This is the left side rail of a folding deck chair's back frame, from head to front foot. Measure from the main pivot; every other interface lies 5 mm behind it.

- Main pivot: the rail holds an 8 mm sleeve, with a 14.5 x 2 mm head outside under a 3 mm plug.
- Armrest at 285 mm and prop at 415 mm toward the head: the rail turns on 8 mm pins, with 14.5 mm heads up to 3 mm high inside.
- Round bars at 814.5 and 845 mm: spigots 19.9 x 17 mm.
- Cross board, 372 mm toward the foot: rounded tenon 31.9 x 9.9 x 17 mm.
- Spigots and tenon have 6.1 mm cross holes, 8 mm from the shoulder.

Neighbours on both sides leave 26 mm, less 2 mm running gaps. A post's foot (R17, 172 mm footward, 16 mm forward) must let the frames close to 6°.

The foot takes 557 N, 315 mm in front of the pivot. Outdoors; 1,000 a year.

The worst section is at the main pivot, where 557 N x 315 mm gives 176 Nm. In a teak rail of 22 x 38 mm, less the hole and counterbore, that is about 42 MPa, against some 97 at breaking. The running gaps fix the 22 mm. A wider rail would be stronger, but its front edge meets the post's foot on folding. At 38 mm that edge is 14 mm ahead of the pivot, and the frames close to 5°.

I rout it from planed strip, on both faces, with the grain along all 1,290 mm. Half-round ends let the foot roll on the ground as the back is reset. The main pivot's hole is 8 mm, snug on its sleeve, with a 5 mm deep counterbore for head and plug. The other two are 8.2 mm, so that the rail turns on its pins, with counterbores 3.2 mm deep for the heads. Sockets and mortise are 18 mm deep, which leaves 4 mm of wood outside. Pegs go in from the rear edge, out of the sitter's sight.

The model, in CadQuery:

```python
"""Back rail left. X runs toward the head and Y forward; the origin is on the rail's middle line, 5 mm behind the main pivot."""

import cadquery as cq

THICK = 22
WIDE = 38
EASE = 4
GAP = 2  # between the two members of a pivot
BACK_OFFSET = 5  # the main pivot lies in front of the rail's middle, so that the posts let the chair fold
FOOT = -394
FOOT_BOARD_AT = -372
ARM_AT = 285
PROP_AT = 415
HEAD_RAIL_AT = 845
HEAD = 858
GLUE = 0.1
HEAD_RAIL_D = 24
RAIL_GAP = 6.5  # takes a loop of cloth, but no finger
RAIL_SOCKET = 20
SOCKET_DEEP = 18
MORTISE_LONG, MORTISE_WIDE = 32, 10
PEG_D, PEG_LONG, PEG_AT = 6, 33, 8  # PEG_AT from the shoulder
PEG_HOLE = PEG_D + GLUE
PIN_D = 8
PIN_HOLE = 8.2
HEAD_HOLE, HEAD_SUNK = 15, 3
PLAY = 0.2  # under each head, set by the pin's length
SINK = HEAD_SUNK + PLAY
SLEEVE_LONG = 38
PLUG_SINK = 2 * THICK + GAP - HEAD_SUNK - SLEEVE_LONG  # takes the sleeve nut's head and a flush teak plug
HEAD_RAILS = (HEAD_RAIL_AT, HEAD_RAIL_AT - HEAD_RAIL_D - RAIL_GAP)
BACK_PEGS = (*HEAD_RAILS, FOOT_BOARD_AT)


def round_ended(start, end, wide=WIDE):
    return cq.Workplane("XY").pushPoints([((start + end) / 2, 0)]).slot2D(end - start + wide, wide)


def eased(outline, radius=EASE):
    """A board with rounded edges, below z = 0: that is the rail's inner face."""
    return outline.extrude(-THICK).faces("|Z").edges().fillet(radius)


outer_face = cq.Workplane("YX", origin=(0, BACK_OFFSET, -THICK))
rear_edge = cq.Workplane("XZ", origin=(0, -WIDE / 2, -PEG_AT))

rail = (
    eased(round_ended(FOOT, HEAD))
    .pushPoints([(FOOT_BOARD_AT, 0)])
    .slot2D(MORTISE_LONG, MORTISE_WIDE)
    .cutBlind(-SOCKET_DEEP)
    .pushPoints([(x, 0) for x in HEAD_RAILS])
    .hole(RAIL_SOCKET, SOCKET_DEEP)
    .pushPoints([(ARM_AT, 0), (PROP_AT, 0)])
    .cboreHole(PIN_HOLE, HEAD_HOLE, SINK)
    .copyWorkplane(outer_face)
    .pushPoints([(0, 0)])
    .cboreHole(PIN_D, HEAD_HOLE, PLUG_SINK)
    .copyWorkplane(rear_edge)
    .pushPoints([(x, 0) for x in BACK_PEGS])
    .hole(PEG_HOLE, PEG_LONG)
)

result = rail
```
